The last section of a rover's ballast mast carries 10 kg of steel discs. Heights are from the ground.

Its foot stands in a sleeve with a 40.3 mm bore, from 2,480 to 2,630 mm, with an M8 cross bolt at 2,540. A ring with the same bore sits from 3,585 to 3,650, bolted with M8 at 3,603; four guys pull it down with 1.2 kN in all. The discs, bored 41 mm, rest on this ring up to 3,710. A cap with a 40.3 mm bore closes the stack. It is bolted with M8 at 3,735, and its bore ends at 3,757.

Allow 1 g sideways on the discs. If one guy is lost, the opposite one adds 60 N sideways at the ring, and the mast must still stand. It is put up by hand, outdoors. Two a year.

Sleeve, ring and cap all slide over the same 40 mm, so a plain drawn tube fits them with 0.3 mm of play. It is sawn to 1,276 mm, from the sleeve's lower end to 1 mm short of the cap's closed end.

The lost guy sets the wall. The tube is then a cantilever above the sleeve: 98 N at 1.05 m and 60 N at 1 m make 163 N m. With a 2 mm wall that is 75 MPa, far below the yield of 6061-T6. A 1 mm wall would see 140 and dent easily.

The ring's bolt carries guys and discs, 1.3 kN, and presses on the two walls with 1,300 / (2 × 8 × 2) = 41 MPa. Three 8.2 mm cross holes, 60, 1,123 and 1,255 mm from the foot, take the bolts. The tube weighs 0.8 kg, easy to lift into place. Its sawn ends are chamfered by 0.3 mm.

The model, in CadQuery:

```python
"""Top mast."""

import cadquery as cq

EDGE_BREAK = 0.3  # on cut edges that a hand meets; small pieces are tumbled instead

FRAME_TOP = 490
MAST_WALL = 2
FOOT_Z = FRAME_TOP + 8
COLLAR_Z = 2080
STEP_Z = 2600
MAST = {"lower": (85, FOOT_Z, COLLAR_Z), "middle": (55, 1930, STEP_Z), "top": (40, 2480, 3756)}  # diameter, from, to
MAST_PINS = {"foot": (565, 10), "collar": (2000, 10), "step": (2540, 8), "ring": (3603, 8), "cap": (3735, 8)}  # z, thread


def cross_hole(name, d):
    z, thread = MAST_PINS[name]
    return cq.Workplane("YZ", origin=(0, 0, z)).circle((thread + 0.2) / 2).extrude(d, both=True)


def mast_tube(name, *pins):
    d, low, high = MAST[name]
    tube = (
        cq.Workplane("XY", origin=(0, 0, low))
        .circle(d / 2)
        .circle(d / 2 - MAST_WALL)
        .extrude(high - low)
        .faces("<Z or >Z")
        .edges()
        .chamfer(EDGE_BREAK)
    )
    for pin in pins:
        tube = tube.cut(cross_hole(pin, d))
    return tube


result = mast_tube("top", "step", "ring", "cap")
```
